Our wall-mounted transfer switch moves a house between mains and generator. Its terminal strip has twelve ways, and each way needs a conductor that joins the fitter's cable screw to the screw of our own lead.

Measure from the middle of the way. The two M4 screws stand 8.5 mm either side of it, each with a clamp plate 9.8 mm wide and 9 mm long. The moulded base gives you:
- a slot 10.3 mm wide between insulating barriers
- a central post, 5.2 mm across, drilled for a 2.2 mm screw
- a ledge at each end, from 12 to 14 mm out, level with the post
- 12 mm of free depth between post and ledges

Any way may carry 35 A continuously at 230/400 V. The cabinet hangs indoors at 5 to 40 °C. We need 36,000 a year.

The link must carry 35 A between two M4 screws 17 mm apart and also hold their threads. A flat strip of brass C260, 1.52 mm thick, does both. It is stamped, which suits 36,000 a year, and nickel plated against tarnish under the clamps.

The length is 2 × (8.5 + 4.5) = 26 mm, so both clamp plates bear fully and each end rests 1 mm on its ledge. The 9.8 mm width matches the plates. It leaves 0.25 mm a side in the slot, whose walls stop the link turning when a screw is tightened.

Between the clamps the narrowest section is beside the 2.4 mm centre hole: (9.8 − 2.4) × 1.52 = 11.2 mm², or 3.1 A/mm².

The sheet alone would give an M4 screw only two threads. Collars drawn 1.4 mm downward make it 2.92 / 0.7 = 4, and they hang in the free depth beside the post.

The part in OpenSCAD (millimetres):

```openscad
// Terminal link.

$fn = 96;

HEAVY = 1.52;
COLLAR_H = 1.4;  // extruded and tapped M4
ROW_PITCH = 17;
LINK_W = 9.8;
LINK_L = 26;
eps = 0.01;

// Round boss or hole of diameter d from z0 to z1.
module disc(d, z0, z1) {
    translate([0, 0, z0])
        cylinder(d = d, h = z1 - z0);
}

// Tapped M4 collars under a sheet that lies on z = 0.
module collars(at, t = HEAVY) {
    difference() {
        union() {
            children();
            for (p = at)
                translate(p) disc(4 + t, -COLLAR_H, t / 2);
        }
        for (p = at)
            translate(p) disc(4, -COLLAR_H - eps, t + eps);
    }
}

collars([[0, -ROW_PITCH / 2], [0, ROW_PITCH / 2]])
    linear_extrude(HEAVY)
        difference() {
            offset(r = 1)
                square([LINK_W - 2, LINK_L - 2], center = true);
            circle(r = 1.2);
        }
```
